- Toothed pulley for a robot's elbow drive, 1:1. One sits on the motor, one on the reducer's input shaft, 165 mm apart.
- Belt: HTD 3M, 450 mm long, 9 mm wide.
- Shaft: 11 mm, reaching 11 mm past its shoulder, with an M4 thread in its end. A 4 mm key, 8 long, stands 1.5 mm out of it.
- The shoulder is 14 mm across on the motor. On the other shaft it is a bearing's inner ring, 17 mm across, and everything outside that stands still.
- A 42 mm washer, clamped on the shaft's end, guides the belt on the outer side. The inner side has no guide yet.
- Peak torque 1.6 N m, up to 5,400 rpm.
- Dry, behind a cover.
- Two per robot: 8,000 a year.

Belt length and centres fix the teeth: (450 − 2 × 165) / 3 = 40. Teeth, bore and keyway all run along the axis, so at 8,000 a year I press the pulley from steel powder, sinter it and ream the bore.

Pressing allows a flange at one end only, since a second would trap the part in the die. So the inner side gets a flange, 42 mm across and 1 mm thick, and the loose washer guides the other. Teeth 10 mm long give the 9 mm belt some play.

A hub 15.8 mm across and 0.5 mm high keeps the flange off the parts that stand still. The punch's face forms it, so it has 8° of draft, and it is left open where the keyway runs out.

The pulley is 11.5 mm long on 11 mm of shaft, so the end screw clamps it. At the key, 1.6 N m makes 290 N, about 50 MPa on its straight flank.

CAD program (build123d, mm):

```python
"""J3 pulley."""

import math
from collections import namedtuple
from build123d import *

LEAD = 0.5
EDGE_BREAK = 0.4
PITCH = {3: 0.5, 4: 0.7, 5: 0.8, 6: 1, 8: 1.25, 16: 1.5}
Key = namedtuple("Key", "width length sunk screw washer thick")
KEY = {8: Key(2, 6, 1.2, 3, 12, 1), 11: Key(4, 8, 2.5, 4, 16, 1.5), 14: Key(5, 10, 3, 5, 19, 2)}  # DIN 6885 keys by shaft, with its end screw and washer
HOLLOW_SHAFT = 25
Pulley = namedtuple("Pulley", "teeth width bore hub hub_length flange")
PULLEY_J3 = Pulley(40, 10, 11, 15.8, 0.5, 42)
PULLEY_J4 = Pulley(39, 7, HOLLOW_SHAFT, 35, 6, 42)
BELT_PITCH = 3
PITCH_LINE = 0.38
PULLEY_FLANGE = 1
HUB_DRAFT, HUB_GAP = 8, 0.5  # of a keyed pulley's hub; it ends so far from each side of the key
GROOVE_R, GROOVE_DEPTH, GROOVE_FLANK, TOOTH_TIP_R = 0.95, 1.28, 12, 0.25  # for the belt tooth H3M of ISO 13050, radius 0.87 and 1.2 high


def polar(r, angle):
    return r * math.cos(math.radians(angle)), r * math.sin(math.radians(angle))


def rise(run, angle):
    return run * math.tan(math.radians(angle))


def contour(circles, inset=0.0):
    """Centre, radius, first and last angle of each arc of the outline round the circles."""
    angles = [math.degrees(math.atan2(b[1] - a[1], b[0] - a[0]) - math.acos((a[2] - b[2]) / math.dist(a[:2], b[:2]))) for a, b in zip(circles, (*circles[1:], circles[0]))]
    return [(x, y, r - inset, angles[k - 1], angles[k - 1] + (angles[k] - angles[k - 1]) % 360) for k, (x, y, r) in enumerate(circles)]


def outline(circles, inset=0.0):
    """The sketch that is drawn round the circles."""
    with BuildSketch() as sketch:
        if len(circles) == 1:
            with Locations(circles[0][:2]):
                Circle(circles[0][2] - inset)
        else:
            arcs = [[Vector(x, y) + polar(r, a) for a in (first, (first + last) / 2, last)] for x, y, r, first, last in contour(circles, inset)]
            with BuildLine():
                for before, arc in zip((arcs[-1], *arcs), arcs):
                    Line(before[2], arc[0])
                    ThreePointArc(*arc)
            make_face()
    return sketch.sketch


def disc(d, x=0.0, y=0.0):
    return outline(((x, y, d / 2),))


def polygon(points, radius=0.0):
    """A closed sketch through the points, its corners rounded by radius."""
    if sum(a[0] * b[1] - a[1] * b[0] for a, b in zip(points, (*points[1:], points[0]))) < 0:
        points = points[::-1]
    with BuildSketch() as sketch:
        Polygon(*points, align=None)
        if radius:
            fillet(sketch.vertices(), radius)
    return sketch.sketch


def section(points):
    """Half the section of a round piece, from (diameter, z), to revolve about Z."""
    return Plane.XZ * polygon([(d / 2, z) for d, z in points])


def top(z, x=0.0, y=0.0):
    return Plane((x, y, z), (1, 0, 0), (0, 0, 1))


def front(x, y=0.0, z=0.0):
    return Plane((x, y, z), (0, 1, 0), (1, 0, 0))


def slot(length, width, x=0.0, y=0.0, angle=0.0):
    u, v = polar((length - width) / 2, angle)
    return (x + u, y + v, width / 2), (x - u, y - v, width / 2)


def tube(bore, outside, z0, z1):
    """The section of a plain ring."""
    return section([(bore, z0), (outside, z0), (outside, z1), (bore, z1)])


CENTRE, SIDE_MILL = ((0, 0),), 20
Facing = namedtuple("Facing", "name plane circles stock")
Pocket = namedtuple("Pocket", "name plane circles depth stock")
Seat = namedtuple("Seat", "name plane d depth cored fit stock island points lead_in", defaults=(0, False, None, 0, CENTRE, True))
Spigot = namedtuple("Spigot", "name plane d outside depth")
Groove = namedtuple("Groove", "name plane d width depth")  # for an O-ring; d is its inner wall
Tick = namedtuple("Tick", "name plane length depth")  # a vee, engraved along the plane's x axis
Holes = namedtuple("Holes", "name plane points d depth reamed", defaults=(False,))
Tapped = namedtuple("Tapped", "name plane points d depth through", defaults=(False,))
SpotFace = namedtuple("SpotFace", "name plane points d depth")
BackFace = namedtuple("BackFace", "name plane d through depth")  # it looks away from the spindle, and is reached through a bore
Flank = namedtuple("Flank", "name plane length depth stock")  # an upright face along the plane's x axis, open toward its +y
BackCone = namedtuple("BackCone", "name plane points d length angle")  # a lead-in at the far mouth of holes; that mouth lies on the plane
Mouth = namedtuple("Mouth", "name plane d")  # a chamfer on the near mouth of a hole
Bevel = namedtuple("Bevel", "name plane length")  # a chamfer on an edge along the plane's x axis, open toward its +y


def tap_drill(cut):
    """Diameter and depth of the hole under a thread."""
    return round(cut.d - PITCH[cut.d], 2), cut.depth + (0 if cut.through else 2 * PITCH[cut.d])


def cutter(cut):
    """What one feature takes away, on its own plane."""
    with BuildPart() as part:
        match cut:
            case Facing():
                extrude(outline(cut.circles, -3), cut.stock + 1)
            case Pocket():
                extrude(outline(cut.circles), -cut.depth)
            case Flank():
                extrude(outline(slot(cut.length + SIDE_MILL, SIDE_MILL, 0, SIDE_MILL / 2)), -cut.depth)
            case Seat():
                mouth = [(cut.d, -LEAD), (cut.d + 2 * LEAD, 0)] if cut.fit and cut.lead_in else [(cut.d, 0)]
                revolve(section([(cut.island, -cut.depth), (cut.d, -cut.depth), *mouth, (cut.island, 0)]))
            case Spigot():
                revolve(section([(cut.d, -cut.depth), (cut.outside, -cut.depth), (cut.outside, 0), (cut.d - 2 * LEAD, 0), (cut.d, -LEAD)]))
            case Groove():
                revolve(tube(cut.d, cut.d + 2 * cut.width, -cut.depth, 0))
            case Tick():
                extrude(front(0) * polygon([(0, -cut.depth), (cut.depth, 0), (-cut.depth, 0)]), cut.length / 2, both=True)
            case Bevel():
                extrude(front(0) * polygon([(-EDGE_BREAK - 1, 1), (1, -EDGE_BREAK - 1), (1, 1)]), cut.length / 2, both=True)
            case Mouth():
                revolve(section([(0, 0), (cut.d + 2 * LEAD, 0), (cut.d - 2 * LEAD, -2 * LEAD), (0, -2 * LEAD)]))
            case BackCone():
                extrude(disc(cut.d + 2 * rise(cut.length, cut.angle)), 2 * cut.length, taper=cut.angle)
            case Holes() | SpotFace() | BackFace():
                extrude(disc(cut.d), -cut.depth)
            case Tapped(through=True):
                extrude(disc(cut.d), -cut.depth)
            case Tapped():
                d, depth = tap_drill(cut)
                revolve(section([(0, 0), (cut.d, 0), (cut.d, -cut.depth), (d, -cut.depth), (d, -depth), (0, -depth - rise(d / 2, 20))]))
    return part.part


def machine(cuts):
    """Takes the features out of the piece that is being built."""
    for cut in cuts:
        tool = cutter(cut)
        add([cut.plane.location * Pos(*point) * tool for point in getattr(cut, "points", CENTRE)], mode=Mode.SUBTRACT)


def keyed_bore(d):
    with BuildSketch() as sketch:
        Circle(d / 2)
        if d in KEY:
            Rectangle(d / 2 + KEY[d].width - KEY[d].sunk + 0.2, KEY[d].width + 0.02, align=(Align.MIN, Align.CENTER))
    return sketch.sketch


def pulley_tip(p):
    return p.teeth * BELT_PITCH / math.pi - 2 * PITCH_LINE


def pulley_length(p):
    return p.hub_length + PULLEY_FLANGE + p.width


def pulley_teeth(p):
    groove = outline(((0, 0, GROOVE_R), (1, 0, GROOVE_R + polar(1, GROOVE_FLANK)[1])))
    with BuildSketch() as sketch:
        Circle(pulley_tip(p) / 2)
        with PolarLocations(pulley_tip(p) / 2 - GROOVE_DEPTH + GROOVE_R, p.teeth):
            add(groove, mode=Mode.SUBTRACT)
        fillet(sketch.vertices().filter_by(lambda v: abs(math.hypot(v.X, v.Y) - pulley_tip(p) / 2) < 0.001), TOOTH_TIP_R)
    return sketch.sketch


SET_SCREW_PLANES = [Plane((*polar(PULLEY_J4.hub / 2, a), PULLEY_J4.hub_length / 2), (0, 0, 1), (*polar(1, a), 0)) for a in (0, 90)]


def keyed_hub(p):
    """The low hub of a keyed pulley is formed by the punch's face: it has draft, and is open where the keyway runs out"""
    lean, half = rise(p.hub_length, HUB_DRAFT), KEY[p.bore].width / 2 + HUB_GAP
    with BuildPart() as part:
        revolve(section([(0, 0), (p.hub, 0), (p.hub + 2 * lean, p.hub_length), (0, p.hub_length)]))
        extrude(front(0) * polygon([(-half - lean, 0), (half + lean, 0), (half, p.hub_length), (-half, p.hub_length)]), p.hub, mode=Mode.SUBTRACT)
    return part.part


p = PULLEY_J3

with BuildPart() as part:
    if p is PULLEY_J4:
        extrude(disc(p.hub), p.hub_length)
    else:
        add(keyed_hub(p))
    extrude(top(p.hub_length) * disc(p.flange), PULLEY_FLANGE)
    extrude(top(p.hub_length + PULLEY_FLANGE) * pulley_teeth(p), p.width)
    extrude(keyed_bore(p.bore), pulley_length(p), mode=Mode.SUBTRACT)
    if p is PULLEY_J4:
        machine([Tapped("set screw", plane, CENTRE, 3, 6, True) for plane in SET_SCREW_PLANES])

result = part.part
```
